A benchtop robot's sheet-metal base has a removable control panel in a window of its sloping front. Each end of the panel needs a support behind it.

- Datum: the window's side edge, and the crease at the foot of the slope. The window rises 72 mm from the crease.
- Beside the window a leg of 2 mm steel sheet remains, 30 mm wide, with the base's side wall at its outer edge.
- The panel is 1.5 mm thick. Its face lies 0.5 mm behind the leg's outer face.
- A stiffening fold behind the panel starts 40 mm in from the window's edge; stay clear of it.
- A thumb may push the panel's end with 50 N.
- The support is permanent, and the panel must lift off freely.
- Left and right are both needed: 600 a year.

The panel's back lies 0.5 + 1.5 = 2 mm behind the leg's outer face, exactly level with the leg's inner face. So a flat plate welded inside the leg meets the panel without a step or a fold. I laser cut it from 2 mm DC01, which welds readily to the base.

The plate is 54 mm wide: 21 mm lies on the leg for the weld and 33 mm reaches into the window, which leaves 7 mm to the panel's fold. It is 58 mm high, so it backs most of the window's 72 mm and stays off the bend at the crease. With 50 N at its tip it bears 50 x 33 / (58 x 2² / 6) = 43 MPa, well inside the steel's yield.

The corners have a radius of 3 mm. The outline is symmetrical, so one piece serves both sides.

CAD program (build123d, mm):

```python
"""Panel lug. Its origin is the middle of the face that meets leg and panel, 6 mm into the window from its side edge and 35 mm up the slope from the crease; x runs across the slope, y up it and z outwards."""

import math
from build123d import *

UP = (0, 0, 1)
SHELL_T = 2
LUG_W = 54
LUG_L = 58


def outline(corners):
    """A face through corners (u, v) or (u, v, radius)."""
    face = Face(Wire.make_polygon([(c[0], c[1], 0) for c in corners]))
    for c in corners:
        if len(c) > 2:
            face = face.fillet_2d(c[2], [min(face.vertices(), key=lambda v: math.dist((v.X, v.Y), c[:2]))])
    return face if face.normal_at().Z > 0 else -face


def along_z(face, z0, z1, mode=Mode.ADD):
    extrude(Plane.XY.offset(z0) * face, amount=z1 - z0, dir=UP, mode=mode)


def oblong(length, width, radius):
    return outline([(a * length / 2, b * width / 2, radius) for a, b in ((-1, -1), (1, -1), (1, 1), (-1, 1))])


with BuildPart() as lug:
    along_z(oblong(LUG_W, LUG_L, 3), -SHELL_T, 0)

result = lug.part
```
